In a disposable Y connector for catheters, a rotator with the male luer turns endlessly on this hub, which is fixed for good to the body's stem. Heights are from the floor of the rotator's pilot bore.

- Rotator: pilot Ø5.53 up to 1.2; seal bore Ø8.20 at 1.2, 8.27 at 4.3; ramp to Ø9.05 at 5.3; pocket Ø9.05 to 9.1 above.
- Seal: ring of 1.7 mm section and 5.3 mm bore, in the seal bore. It needs 2.0 mm of height from 1.2 and about 16% squeeze.
- Retainer: ring fixed to the rotator, underside at 7.1, hole Ø7.81 there and 7.74 at its top, 10.4.
- Stem: Ø5.44 at its end, at 5.0, and Ø5.60 at its shoulder, at 12.5; bore 3.51 at the end. Polycarbonate.
- 52 N pulls rotator and stem apart.
- Devices come down from the stem and mustn't catch; passage at least 3.3 mm.
- Clear; 500,000 a year.

Four diameters do the work outside. A 5.4 mm spigot carries the seal and leaves a 1.42 mm gap, which squeezes the ring by 16%. Above it, a journal and a boss run in rotator and retainer with 0.2 mm of play. Between those, an 8.8 mm flange catches under the retainer by about 0.5 mm, or some 12 mm², so 52 N presses with only 4 MPa. Nose and flange have 0.1 mm of end play each.

Inside, the socket is 0.03 mm tight on the stem, for a solvent bond about 7 mm long. A wider well at its mouth takes spare solvent. The bore starts flush with the stem's, narrows to 3.35 mm and opens again at the nose.

The hub is polycarbonate like the stem, so the two bond well. It is a straight-pull injection moulding, parted at the flange's foot and gated on a small flat on the flange, so that no gate mark touches a running or sealing face.

CAD program (build123d, mm):

```python
"""Swivel hub, nose down. Heights are from the male luer's tip, 11.2 mm below the floor of the rotator's pilot bore."""

from math import radians, tan
from build123d import *

DRAFT, PIN_DRAFT = 0.6, 0.25  # degrees; the second on the polished pins of the main bore
PLAY = 0.2  # on the diameter of the swivel's bearings
END_PLAY = 0.1  # under the hub's nose and over its flange
PASSAGE_D = 3.35  # clears 10 Fr
PILOT_Z = 11.2
GROOVE_Z = 12.4
GROOVE_D = 8.2
BORE_LEAD_IN = 0.3  # on both sides of the swivel's gap, so that nothing snags going in or out
DAM_Z = 18.3  # the retainer's underside, which takes the flange's thrust
BOSS_D, BOSS_TOP = 7.5, 23.6
FLANGE_D, FLANGE_Z, JOURNAL_Z, SPIGOT_D = 8.8, 16.6, 14.4, 5.4
NOSE_Z, FLANGE_TOP = PILOT_Z + END_PLAY, DAM_Z - END_PLAY
GATE_FLAT = 0.25  # keeps the gate mark off the flange's rim
STEM_D, STEM_Z, BOND_GRIP = 5.6, 16.2, 0.03  # the stem is tight in the hub, and its end seats on the socket's floor
SHOULDER_Z = BOSS_TOP + 0.1
WAIST_Z = 35  # above the hub: the body's bore is narrowest here, where its two core pins meet


def drafted(length, draft=DRAFT):
    """What the draft adds to a diameter over a length."""
    return 2 * length * tan(radians(draft))


def turned(*outline, rounds=None):
    """A solid of revolution about Z from (diameter, height) corners; rounds gives a radius by corner number."""
    corners = [(d / 2, z) for d, z in outline]
    with BuildPart(mode=Mode.PRIVATE) as solid:
        with BuildSketch(Plane.XZ) as section:
            Polygon(*corners, align=None)
            for corner, radius in (rounds or {}).items():
                fillet(section.vertices().sort_by_distance(corners[corner])[0], radius)
        revolve(axis=Axis.Z)
    return solid.part


def main_bore(z):
    """The diameter of the body's main bore at a height."""
    return PASSAGE_D + drafted(abs(z - WAIST_Z), PIN_DRAFT)


journal, nose = GROOVE_D + drafted(JOURNAL_Z - GROOVE_Z) - PLAY, SPIGOT_D - drafted(JOURNAL_Z - NOSE_Z)
socket = STEM_D - BOND_GRIP
with BuildPart() as hub:
    add(turned(
        # Seal spigot, journal, flange and boss
        (PASSAGE_D + BORE_LEAD_IN, NOSE_Z), (nose, NOSE_Z), (SPIGOT_D, JOURNAL_Z),
        (journal, JOURNAL_Z), (journal + drafted(FLANGE_Z - JOURNAL_Z), FLANGE_Z),
        (FLANGE_D + drafted(FLANGE_TOP - FLANGE_Z), FLANGE_Z), (FLANGE_D, FLANGE_TOP),
        (BOSS_D + drafted(BOSS_TOP - FLANGE_TOP), FLANGE_TOP), (BOSS_D, BOSS_TOP),
        # Socket for the stem, with a well for spare solvent at its mouth; the bore runs on flush with the stem's
        (socket + 0.4, BOSS_TOP), (socket, BOSS_TOP - 0.4), (socket - drafted(SHOULDER_Z - STEM_Z), STEM_Z),
        (main_bore(STEM_Z), STEM_Z), (PASSAGE_D, NOSE_Z + BORE_LEAD_IN),
        rounds={1: 0.3, 2: 0.2, 3: 0.15, 7: 0.08, 8: 0.4, 12: 0.15}))
    with Locations((FLANGE_D / 2 - GATE_FLAT, 0, FLANGE_Z)):
        Box(1, FLANGE_D, FLANGE_TOP - FLANGE_Z, align=(Align.MIN, Align.CENTER, Align.MIN), mode=Mode.SUBTRACT)

result = hub.part
```
